- Carries 500 A into a welding torch's connection block, and the cooling water out of it, through one line.
- Datum: the block's rear face.
- Block: a socket of 6.5 mm, 4 mm deep, with a 4.4 mm water passage behind it.
- Cable fitting at the other end: a 12.7 mm hexagon with a 6.5 mm socket, 3.5 mm deep, and a 4 mm bore.
- Two hose nipples stand 12 mm to either side and 3 mm higher, and end 22.5 mm behind the datum. A spanner must reach the hexagon behind them.
- Water: 1.25 l/min at up to 5 bar.
- The cable is tightened to 5 N m while the spanner holds the hexagon, before the hoses (8 mm outside) and the wire conduit go on.
- One per torch, 500 torches a year.

With water inside, a small copper section can carry a large current. The tube is 6.35 mm outside with a 4 mm bore, which leaves 19 mm² of copper. At 500 A that is 26 A/mm², far too much in air, but the free length of 23.5 mm makes only about 5 W. The water, at 87 W per kelvin, hardly warms.

The bore matches the fitting's, so there is no ledge between them, and the water moves at 1.7 m/s.

The length is 31 mm: 4 mm in the block, 3.5 mm in the fitting and 23.5 mm free. That puts the hexagon 1 mm behind the hose nipples, where the spanner gets on as long as the hoses are off; once fitted, they pass within 1.5 mm of its corners.

Both ends are brazed, with 0.15 mm of play in the sockets, and have 0.3 mm chamfers outside. The piece is simply turned to length. Brazing leaves it soft, so the cable must never be tightened without the second spanner.

CAD program (FreeCAD, mm):

```python
"""Power tube. z runs back from its end in the block's socket, 4 mm in front of the block's rear face."""

import FreeCAD as App
import Part
from FreeCAD import Vector

EDGE = 0.3
FITTING_SOCKET_DEPTH = 4
POWER_D = 6.35
POWER_PROUD = 23.5
POWER_BORE = 4
FITTING_TUBE_DEPTH = 3.5
POWER_LENGTH = FITTING_SOCKET_DEPTH + POWER_PROUD + FITTING_TUBE_DEPTH
POWER_OUTSIDE = [(POWER_D - 2 * EDGE, 0), (POWER_D, EDGE), (POWER_D, POWER_LENGTH - EDGE), (POWER_D - 2 * EDGE, POWER_LENGTH)]
POWER_INSIDE = [(POWER_BORE, 0), (POWER_BORE, POWER_LENGTH)]

points = [Vector(d / 2, 0, z) for d, z in POWER_OUTSIDE + POWER_INSIDE[::-1]]
section = Part.Face(Part.makePolygon(points + points[:1]))
tube = section.revolve(Vector(0, 0, 0), Vector(0, 0, 1), 360)

result = tube
Part.show(result)
```
